Please design the walls of a control cabinet: front, left and rear. The right side stays open for service and gets a screwed cover. Heights are from the floor, lengths from the cabinet's front face.

- The walls stand on a base at 130 mm and carry a deck, 464 x 1349 mm, which overhangs the front face by 6 mm and whose underside is at 862 mm. The deck and its equipment weigh about 30 kg; the robot has its own pedestal.
- A 400 x 615 mm door laps the front wall, centred at 478 mm. Its latch is 104 mm left of centre, at 312 mm. The tongue turns just behind the wall and reaches 149 mm left of centre.
- The cover's six screws lie 22 mm from the front and rear faces, at 220, 500 and 780 mm.
- A switchgear plate hangs on the left wall by four screws, at 113 and 683 mm, 595 and 805 mm high. An M4 earth stud is pressed into the same wall at 728 mm, 600 mm high.
- An M20 cord gland enters the rear, 185 mm left of centre, 230 mm high. A 120 mm fan's air leaves there too.

It is wiped daily. 100 a year.

One sheet can form all three walls, so there is no welded corner to clean. I use 2 mm 304, laser-cut and bent four times. Once the corners are bent, the press brake's ram would be in the way, so the first two bends make the 40 mm returns beside the service opening. They stiffen its edges and give the cover's screws a place.

The walls are 732 mm high, from base to deck. The door opening is 360 x 575 mm, so the door laps it by 20 mm all round. The latch needs something to turn behind: a tab of the same sheet stays in the opening, 40 mm deep and tapering from 140 to 60 mm. Its edge is 140 mm left of centre, so the tongue overlaps it by 9 mm.

Sixteen slots of 90 x 4 mm in the rear wall let the air out through about 57 cm². The cord gland has a 20.5 mm hole. Cover and switchgear plate get 8.7 mm holes for clinch standoffs, and an earth stud gets a 4 mm one. These keep their edges sharp; the other cut edges are broken by 0.3 mm.

CAD program (CadQuery, mm):

```python
"""Cabinet shell. Front, left and rear wall from one sheet, with a return at each side of the service opening.
The origin is on the floor, midway across the cabinet and 988 mm behind its front face; y points to the rear."""

import cadquery as cq

BASE_TOP = 130
CABINET_W, CABINET_FRONT, CABINET_REAR, DECK_Z, DECK_T, SKIN = 464, -988, 355, 865, 3, 2
RETURN = 40
COVER_SCREW_Z = (220, 500, 780)
DOOR_W = 400
DOOR_H = 615
DOOR_Z = 478
DOOR_LAP = 20
LATCH_AT = (-104, 312)
KEEPER_X = -140
KEEPER_W = (140, 60)
VENTS, VENT_Z, GLAND_AT = (2, 8), 720, (185, 230)  # rear wall
BACK_L = 600
BACK_H = 240
BACK_Y = -590
BACK_Z = 700
EDGE_BREAK = 0.3  # on the cut edges of pieces that are too large to tumble


def outer_radius(t):
    """Of a bend: sheet takes one thickness inside, plate two."""
    return 2 * t if t <= 3 else 3 * t


CABINET_L, CABINET_Y, WALL_TOP = CABINET_REAR - CABINET_FRONT, (CABINET_FRONT + CABINET_REAR) / 2, DECK_Z - DECK_T
WALL_H = WALL_TOP - BASE_TOP
STANDOFF_D, STUD_HOLE = 8.7, 4  # holes for clinch standoffs M6 and studs M4
FRONT_WALL = cq.Plane((0, CABINET_FRONT, 0), (1, 0, 0), (0, -1, 0))  # x across, y up, z toward the operator
REAR_WALL = cq.Plane((0, CABINET_REAR, 0), (-1, 0, 0), (0, 1, 0))
LEFT_WALL = cq.Plane((-CABINET_W / 2, 0, 0), (0, 1, 0), (1, 0, 0))  # x to the rear, y up, z into the cabinet
RIGHT_WALL = cq.Plane((CABINET_W / 2, 0, 0), (0, 1, 0), (1, 0, 0))
EARTH_AT = (BACK_Y + BACK_L / 2 + 30, BACK_Z - 100)


def is_cut_edge(e):
    """Whether a side of the sheet meets a cut face here: neither an edge across the thickness nor the border of a bend."""
    across = e.Length() < SKIN + 0.01
    at_bend = abs(e.Length() - WALL_H) < 0.01 and abs(e.Center().y - CABINET_Y) > CABINET_L / 2 - RETURN / 2
    return not across and not at_bend


# bent sheet, open at the right between the returns
floor = cq.Workplane("XY", origin=(0, CABINET_Y, BASE_TOP))
inside = (
    floor.rect(CABINET_W - 2 * SKIN, CABINET_L - 2 * SKIN)
    .extrude(WALL_H)
    .edges("|Z")
    .fillet(outer_radius(SKIN) - SKIN)
)
service_opening = floor.center(CABINET_W / 2, 0).rect(CABINET_W, CABINET_L - 2 * RETURN).extrude(WALL_H)
shell = (
    cq.Workplane("XY", origin=(0, CABINET_Y, BASE_TOP))
    .rect(CABINET_W, CABINET_L)
    .extrude(WALL_H)
    .edges("|Z")
    .fillet(outer_radius(SKIN))
    .cut(inside)
    .cut(service_opening)
)

# door opening
jamb, y, (root, tip) = DOOR_LAP - DOOR_W / 2, LATCH_AT[1], KEEPER_W  # the latch's keeper
keeper = (
    cq.Workplane(FRONT_WALL)
    .polyline([(jamb, y - root / 2), (KEEPER_X, y - tip / 2), (KEEPER_X, y + tip / 2), (jamb, y + root / 2)])
    .close()
    .extrude(-SKIN)
)
doorway = (
    cq.Workplane(FRONT_WALL)
    .center(0, DOOR_Z)
    .rect(DOOR_W - 2 * DOOR_LAP, DOOR_H - 2 * DOOR_LAP)
    .extrude(-SKIN)
    .edges("|Y")
    .fillet(8)
    .cut(keeper)
)
shell = shell.cut(doorway)

# air outlet and cord entry
vents = cq.Workplane(REAR_WALL).center(0, VENT_Z).rarray(110, 14, *VENTS).slot2D(90, 4).extrude(-SKIN)
gland = cq.Workplane(REAR_WALL).center(*GLAND_AT).circle(10.25).extrude(-SKIN)
shell = shell.cut(vents).cut(gland)

shell = shell.edges().filter(is_cut_edge).chamfer(EDGE_BREAK)  # the holes for clinch parts stay sharp

cover_screws = [
    (CABINET_Y + side * (CABINET_L / 2 - RETURN / 2 - 2), height) for side in (-1, 1) for height in COVER_SCREW_Z
]
cover_holes = cq.Workplane(RIGHT_WALL).pushPoints(cover_screws).circle(STANDOFF_D / 2).extrude(-SKIN)
back_holes = (
    cq.Workplane(LEFT_WALL)
    .center(BACK_Y, BACK_Z)
    .rarray(BACK_L - 30, BACK_H - 30, 2, 2)
    .circle(STANDOFF_D / 2)
    .extrude(SKIN)
)
earth_hole = cq.Workplane(LEFT_WALL).center(*EARTH_AT).circle(STUD_HOLE / 2).extrude(SKIN)

result = shell.cut(cover_holes).cut(back_holes).cut(earth_hole)
```
